A domed cap closes the hub drum of a bench mixer. Two of these parts, on opposite sides, must let it be pushed on by hand, then hold it. That makes 4,000 a year.

Radii are from the hub's axis and heights from the drum's rim, in mm.
- Cap: a seat 11.2 wide and 1.8 thick slopes from height 8.0 at radius 46 to 5.3 at radius 62. A slot of the same width passes through it from radius 57 to 60.5. The seat is the floor of a recess about 2 deep in the cap's outer face.
- Drum: bore radius 59.3, wall 2.4. Each side has a window 11.6 wide, from height -17 to -11.4.

When the user pulls the tube holder off, it drags the cap upward with up to 75 N, or 38 N on each part. For service, someone must be able to release the cap from outside through the windows. Surfaces are wiped with soap or 70% ethanol.

This is a snap hook with a head that fills the cap's seat. At 4,000 a year I injection mould it in ABS, which is springy enough for a hook that is seldom released. It is moulded on its side, with 0.5° of draft each way from the middle, so the barb needs no slide.

The head lies on top of the seat. A pull on the cap therefore presses the two together, and no glue has to carry it. Pushing the cap on does the opposite: the drum's rim thrusts each barb up with about 10 N and tips the head off its seat. So the head is glued to the seat before the cap goes on, with a two-part acrylic glue that suits ABS.

A leg 2 mm thick and 11 mm wide hangs through the slot. Its barb reaches radius 60.4, 1.1 mm past the drum's bore, and its flat top sits 0.1 mm under the window's upper edge. The slope below the barb leads it in.

To enter, the leg bends about 1.1 mm over the 18 mm from the head's underside to the barb: 1.5 x 2 x 1.1 / 18² = 1.0% strain, which ABS stands for occasional use if the leg's root is rounded. A sharp corner there can double that strain and start a crack. So the corner between the leg's outer face, which is the stretched one, and the head has a radius of 1 mm. It takes up 1.2 mm of the 1.4 mm that the slot leaves outside the leg. The 38 N act 1.8 mm off the leg's middle: 38 / 22 + 38 x 1.8 / 7.3 = 11 MPa, well within ABS's strength.

The model, in CadQuery:

```python
"""Cap catch. Z is the hub's axis, and the drum's rim lies at z = 158.5."""

import cadquery as cq

EDGE_R = 2
DRUM_R = 62
CATCH_X, CATCH_W, CATCH_T, CATCH_LEG_X, CATCH_BARB, CATCH_Z = 46, 11, 2, 59.1, 1.3, (142, 147)
CATCH_SEAT = [(CATCH_X, 166.5), (DRUM_R, 163.8)]
DRAFT = 0.5
ROOT_R = 1

(x0, z0), (x1, z1) = CATCH_SEAT
seat = lambda x: z0 + (z1 - z0) * (x - x0) / (x1 - x0)
back, nose, (tip, hook) = CATCH_LEG_X - CATCH_T, DRUM_R - 0.3, CATCH_Z

# bar on the seat, its upper nose corner rounded
side = (
    cq.Sketch()
    .polygon([(x0, z0), (nose, seat(nose)), (nose, seat(nose) + 2.4), (x0, z0 + 2.1), (x0, z0)])
    .vertices(">XY")
    .fillet(EDGE_R)
)
bar = cq.Workplane("XZ").placeSketch(side).extrude(CATCH_W / 2, taper=DRAFT)

# leg, running up into the bar and down into the barb
leg_top = seat(back) + 1
leg = (
    cq.Workplane("XZ")
    .polyline([(back, hook - 1), (CATCH_LEG_X, hook - 1), (CATCH_LEG_X, leg_top), (back, leg_top)])
    .close()
    .extrude(CATCH_W / 2, taper=DRAFT)
)

# barb at the leg's tip
barb = (
    cq.Workplane("XZ")
    .polyline([
        (back, tip),
        (CATCH_LEG_X - 0.5, tip),
        (CATCH_LEG_X + CATCH_BARB, hook - 1),
        (CATCH_LEG_X + CATCH_BARB, hook),
        (back, hook),
    ])
    .close()
    .extrude(CATCH_W / 2, taper=DRAFT)
)

# the leg's outer corner under the head is rounded, as it is stretched when the barb enters
corner = cq.NearestToPointSelector((CATCH_LEG_X, -CATCH_W / 4, seat(CATCH_LEG_X)))
half = bar.union(leg).union(barb).edges(corner).fillet(ROOT_R)

catch = half.mirror("XZ", union=True)

result = catch
```
